- Closes the free end of a paint roller's hub, keeps paint off the bearing, and comes off for rinsing without damage.
- Datum: the hub's end face, 37.2 mm across; depths run into the hub.
- Hub bore: 34.2 mm to a depth of 2.5 mm, then a groove with a 45° flank, widest (35.1 mm) at 2.95 mm. Free depth at the rim is 5 mm.
- Inside the hub, five posts reach a radius of 15.6 mm and come within 0.5 mm of the datum.
- The fixed axle's tip can come level with the datum while the hub turns round it.
- A sleeve of 38.1 mm bore slides over the outside; its end lies 3 mm beyond the datum, and nothing may project past it.
- Handling loads only; water-based paint.
- Quantity: 100,000 a year.

Removal by hand and a ready groove point to a snap fit, moulded in one piece in polypropylene.

The disc is 37.2 mm across, flush with the hub, and 3 mm thick overall, so it ends level with the sleeve. Its outer edge is rounded 1.2 mm to lead the sleeve on. Inside it is hollowed by 1 mm, which leaves a 2 mm wall and 1 mm of air over the axle's tip.

The snap ring is 4.5 mm long and 1.1 mm thick at its land. Its 32 mm bore clears the posts by 0.4 mm. It tapers to 33 mm at the nose to find the hub, then swells to a barb that stands 0.35 mm proud. The barb's back slopes at 45°, so it holds in use but lets go when prised.

A 0.3 mm chamfer round the seating edge gives a blade somewhere to start.

The part in OpenSCAD (millimetres):

```openscad
// Cover. Its rim lies on z = 0, against the hub's end face, with the hub below; a blade in the seam prises it off.

$fn = 180;

DRAFT = 0.7;
SLEEVE_BORE = 38.1;
SEAT_PLAY = 0.4;
OUTBOARD_L = 21;
WALL = 2;
RIB = 1.1;
ROOT_R = 0.4;
COVER_T = 3;
COVER_EDGE_R = 1.2;
SEAM = 0.3;
PLUG_R = 17.1;  // the cover's snap ring
PLUG_NOSE_R = 16.5;
PLUG_L = 4.5;
BARB = 0.35;
BARB_Z = 2.5;
SLOPE = tan(DRAFT);
SEAT_D = SLEEVE_BORE - SEAT_PLAY;
COVER_R = SEAT_D / 2 - SLOPE * OUTBOARD_L;

ARC_STEPS = 24;
eps = 0.01;

// Fillet of radius r at the top outer corner [x, z] of a profile whose side leans inwards by lean degrees.
function top_fillet(x, z, r, lean) = [
    for (i = [0:ARC_STEPS])
        let (a = lean + (90 - lean) * i / ARC_STEPS)
        [x - r / tan(45 + lean / 2) + r * cos(a), z - r + r * sin(a)]
];

// The outside of the cover's snap ring, from z = 0 down: a land, a barb with a 45 degree back, and a long lead-in.
module plug() {
    crest = -BARB_Z - BARB;
    polygon([
        [0, eps],
        [0, -PLUG_L],
        [PLUG_NOSE_R, -PLUG_L],
        [PLUG_R + BARB, crest],
        [PLUG_R, -BARB_Z],
        [PLUG_R, eps]
    ]);
}

module cover() {
    lean = atan(SLOPE * COVER_T / (COVER_T - SEAM));
    polygon(concat(
        [[0, 0], [COVER_R - SEAM, 0], [COVER_R, SEAM]],
        top_fillet(COVER_R - SLOPE * COVER_T, COVER_T, COVER_EDGE_R, lean),
        [[0, COVER_T]]
    ));
}

module pocket() {
    top = COVER_T - WALL;
    mouth_r = PLUG_R - RIB;
    polygon(concat(
        [[-eps, -PLUG_L - eps], [mouth_r + SLOPE * eps, -PLUG_L - eps]],
        top_fillet(mouth_r - SLOPE * (PLUG_L + top), top, ROOT_R, DRAFT),
        [[-eps, top]]
    ));
}

rotate_extrude()
    difference() {
        union() {
            cover();
            plug();
        }
        pocket();
    }
```
